- Carries the contact point of a palm-worn haptic device, held by six rods. Ten a year; it moves fast, so keep it light.
- Datum: its centre, in the plane of six 4 mm joint balls, z away from the skin.
- Balls: three pairs, 120° apart. Each pair lies on a line 10 mm from the centre, 8.5 mm to either side. Each ball has an M2 stud 4 mm long, and its flange seats 4.2 mm from the ball's centre.
- The rods' sockets are 7.4 mm across and swing 50° to each side. The rods rise outward.
- Contact point: a steel stem 5 mm across, top at z = −1.8, with an M1.6 thread on its axis. It pushes up with 10 N for a moment.
- Option: a coin vibration motor, 8 mm across and 3 mm thick, on top.
- At the deepest press the skin comes up to z = −5.

The balls fix three short cross bosses, and the rest only has to join them while staying out of the sockets' way. I use an 11 mm hub with three lobes, 4.4 mm wide. Their top edges are rounded to 1.5 mm so that a rod can lean over them. Each boss is 8.6 mm long and narrows from 4.8 to 4 mm at its ends. It is drilled through at 1.7 mm for two studs.

It is a PLA print, made on its underside with the bosses on supports. PLA keeps it light, and ten a year need no tool.

The hub does two jobs on one axis. On top is a well 8.2 mm wide and 3 mm deep for the motor, with a recess below for the screw's head. Underneath, a pilot 5.3 mm wide and 1.2 mm deep takes the stem. Between them 1.7 mm is left, and 10 N on the stem's end face bears on it with under 1 MPa.

The model, in CadQuery:

```python
"""Platform."""

import math
import cadquery as cq

LOBE_R = 10
M2_PILOT, M16_PRINTED = 1.7, 2  # a stud forms its own thread in the pilot; an M1.6 passes the printed hole
LEAD_IN, HEAD_PLAY = 0.3, 0.15
CAP_HEAD = (3, 1.6)
NECK_T = 3.4
BOSS_L = 8.6
BOSS_END_D = 4
HUB_D, HUB_TOP, WELL_D, WELL_DEPTH = 11, 4.5, 8.2, 3  # the well is for an optional 8 x 3 coin vibration motor, which this unit lacks
LOBE_W, LOBE_END, LOBE_TOP, UNDERSIDE, LOBE_BOSS_D = 4.4, 13.5, 2.6, -3, 4.8
HUB_EDGE, LOBE_EDGE, LOBE_BLEND = 0.4, 1.5, 1  # the lobes' tops are well rounded, so that a link can lean over them
STEM_D, STEM_SUNK, STEM_PLAY = 5, 1.2, 0.3


def level(z):
    return cq.Workplane("XY", origin=(0, 0, z))


def cross_boss(diameter, waist):
    """The barrel that carries two balls, about y, with their pilot hole."""
    end, rim, bore = BOSS_L / 2, BOSS_END_D / 2, M2_PILOT / 2
    return (
        cq.Workplane("XY")
        .moveTo(diameter / 2, 0)
        .lineTo(diameter / 2, waist / 2)
        .tangentArcPoint((rim, end), relative=False)
        .lineTo(bore + LEAD_IN, end)
        .lineTo(bore, end - LEAD_IN)
        .lineTo(bore, 0)
        .mirrorX()
        .revolve(360, (0, 0, 0), (0, 1, 0))
    )


platform = level(UNDERSIDE).circle(HUB_D / 2).extrude(LOBE_TOP - UNDERSIDE)
lobe = level(UNDERSIDE).center(LOBE_END / 2, 0).slot2D(LOBE_END, LOBE_W).extrude(LOBE_TOP - UNDERSIDE)
for angle in (0, 120, 240):
    platform = platform.union(lobe.rotate((0, 0, 0), (0, 0, 1), angle))

platform = (
    platform.edges("|Z")
    .filter(lambda e: abs(math.hypot(e.Center().x, e.Center().y) - HUB_D / 2) < 0.01)
    .fillet(LOBE_BLEND)
)
platform = platform.faces("<Z").edges().chamfer(LEAD_IN)
platform = platform.faces(">Z").edges().fillet(LOBE_EDGE)
platform = platform.union(level(0).circle(HUB_D / 2).extrude(HUB_TOP))
platform = platform.faces(">Z").edges().fillet(HUB_EDGE)

pilot = cq.Workplane("XZ").circle(M2_PILOT / 2).extrude(BOSS_L / 2, both=True).translate((LOBE_R, 0, 0))
boss = cross_boss(LOBE_BOSS_D, NECK_T).translate((LOBE_R, 0, 0))
for angle in (0, 120, 240):
    platform = platform.cut(pilot.rotate((0, 0, 0), (0, 0, 1), angle))
    platform = platform.union(boss.rotate((0, 0, 0), (0, 0, 1), angle))

platform = platform.copyWorkplane(level(HUB_TOP)).cskHole(WELL_D, WELL_D + 2 * LEAD_IN, 90, WELL_DEPTH)
platform = platform.copyWorkplane(level(HUB_TOP - WELL_DEPTH)).cboreHole(
    M16_PRINTED, CAP_HEAD[0] + 2 * HEAD_PLAY, CAP_HEAD[1]
)
below = cq.Workplane(cq.Plane((0, 0, UNDERSIDE), (1, 0, 0), (0, 0, -1)))
platform = platform.copyWorkplane(below).cskHole(  # the contact ball's pilot
    STEM_D + STEM_PLAY, STEM_D + STEM_PLAY + 2 * LEAD_IN, 90, STEM_SUNK
)

result = platform
```
